Two electrical units are too tall for the flat deck of a luggage robot. They stand lower, on the floor plate, and this part keeps spray off them where they hang through the open gap. Datum: the rack's middle; z from the ground.

- Floor plate's top: z 120.35, with M4 threads under the units' screws.
- Deck sheet: z 149.2 to 152.25. Its opening is cut to suit, and sealed with silicone.
- Unit 1: 100 x 130 mm, 56 high with plugs, centre (59, 123); screws at x 4 and 114, y 73 and 173.
- Unit 2: 56 x 40, 49 high, centre (-43, 168); screws at x -76 and -10, y 168. Both have 10 mm flanges at their x ends.
- Lid above: z 180.
- Room: y 51 to 199, x up to 129.
- The units weigh 0.6 kg together.
- 50 a year, without tooling.

The shape is a stepped tray that mustn't leak. Folded from sheet it would have a seam at every corner, so I print it in one piece from PA12 powder, which needs no tool at 50 a year.

The outline follows the two units and their flanges with 1 to 2 mm to spare, as two rectangles that meet at x -3. Walls and floor are 2 mm. Overall it is 208 x 136 mm.

The floor's thickness counts in height: unit 1 then stands on z 122.35 and ends at 178.35, 1.65 mm under the lid.

The rim ends 1 mm above the deck sheet, so the silicone has an edge to lie against and water on the sheet doesn't run in. Six 4.5 mm holes let the units' own screws pass into the floor plate. They clamp the tray too, and it needs no fastenings of its own. Left bare, these holes would let spray that runs under the tray creep up round the screws. So a ring of silicone goes round each hole, under the tray's floor, before the tray is set down, and the screws press it flat while it is soft. The plate's threads are open below, so the screws go in with thread locker, which seals them.

The model, in FreeCAD:

```python
"""Well. Stands on the floor, and is sealed in the pan with silicone. The screws of its two units pass through it into the floor."""

import FreeCAD as App
import Part
from FreeCAD import Vector

SKIN_T = 1.21
DECK_Z = 145
LEDGE_T = 3
REBATE = SKIN_T
PAN_T = 3.04
PAN_Z = DECK_Z + REBATE + LEDGE_T
BAY_Z = PAN_Z + PAN_T
SILL_Z = 86
SILL_H = 28
SILL_TOP = SILL_Z + SILL_H
FLOOR_T = 6.35
EAR = 10
SAFETY = (100, 130, 45)
SAFETY_AT = (59, 123)
SAFETY_ROWS = (-50, 50)
CONTACTOR = (56, 40, 38)
CONTACTOR_AT = (-43, 168)
WELL_WALL = 2
WELL_ROOM = 1
WELL_TOP = BAY_Z + 1
WELL_FLOOR = SILL_TOP + FLOOR_T + WELL_WALL
CLEAR = {2: 2.4, 3: 3.4, 4: 4.5, 5: 5.5, 6: 6.6, 8: 9, 2.2: 2.6, 4.2: 4.6, 4.8: 5.3}
DOWN = Vector(0, 0, -1)


def bores(points, along, d, depth):
    """Round holes of that depth, from each point along a direction."""
    return [Part.makeCylinder(d / 2, depth, p, along) for p in points]


def at_z(points, z):
    return [Vector(x, y, z) for x, y in points]


def ear_holes(size, at=(0, 0), rows=(0,)):
    """Where the screws of a bought case stand."""
    return [(at[0] + s * (size[0] + EAR) / 2, at[1] + y) for s in (-1, 1) for y in rows]


WELL_SCREWS = ear_holes(SAFETY, SAFETY_AT, SAFETY_ROWS) + ear_holes(CONTACTOR, CONTACTOR_AT)


def well_block(z, grow=0.0):
    """The room round safety controller and contactor, with their flanges, from z up to the top of the well."""
    height = WELL_TOP - z
    boxes = []
    for size, at in ((SAFETY, SAFETY_AT), (CONTACTOR, CONTACTOR_AT)):
        length = size[0] + 2 * (EAR + WELL_ROOM + grow) + WELL_WALL
        width = size[1] + 2 * (WELL_ROOM + grow)
        boxes.append(Part.makeBox(length, width, height, Vector(at[0] - length / 2, at[1] - width / 2, z)))
    block = boxes[0].fuse(boxes[1]).removeSplitter()
    uprights = [e for e in block.Edges if e.BoundBox.ZLength > height / 2]
    return block.makeFillet(WELL_WALL, uprights)


part = well_block(WELL_FLOOR - WELL_WALL, WELL_WALL)
part = part.cut(well_block(WELL_FLOOR))
part = part.cut(bores(at_z(WELL_SCREWS, WELL_FLOOR), DOWN, CLEAR[4], WELL_WALL))  # a ring of silicone under the floor seals each

result = part.removeSplitter()
Part.show(result)
```
